Coolant spilt while filling a chiller collects in a plastic well round the filler neck, and this seal keeps it from running down the neck into the cabinet. Measured from the flat top of the tank's foam lagging, on the neck's axis, the well's flat underside is 6 mm up and forms a ring from 82 to 98.7 mm in diameter; the neck is 63 mm across, and the lagging has a 70 mm hole round it and reaches at least 74 mm from the axis. The well slides 5 mm sideways across the seal and lifts off at each service, the coolant is water or 50/50 glycol at -20 to +40 °C, and 1,500 seals are used a year.

Liquid could escape along two paths, under the well and down the neck, and one foam ring closes both. The foam has closed cells, since open ones would soak up the coolant.

The ring is 8 mm thick and sits in a 6 mm gap, so the well presses 2 mm into the foam. The lagging under the ring is 6 mm thick and gives too: if both foams are equally soft, each is squeezed by about a seventh, 2 mm in 14. The ring still follows small errors in the height of tank and cover. It is 102 mm across, 1.6 mm beyond the well's flat underside all round, so the whole of that ring presses on foam.

The bore is 60 mm. Stretched over the 63 mm neck it grips without a clamp, and it bridges the wider hole in the lagging.

It is cut from self-adhesive sheet on a steel-rule die. The adhesive holds it to the lagging, so it stays in place when the well slides across it.

The model, in FreeCAD:

```python
"""Well seal."""

import FreeCAD as App
import Part
from FreeCAD import Vector

WELL_THROAT = 82
COLLAR_T = 8
NECK_D = 63

d = WELL_THROAT + 20
bore = NECK_D - 3
height = COLLAR_T

part = Part.makeCylinder(d / 2, height)
hole = Part.makeCylinder(bore / 2, height + 2, Vector(0, 0, -1))

result = part.cut(hole)
Part.show(result)
```
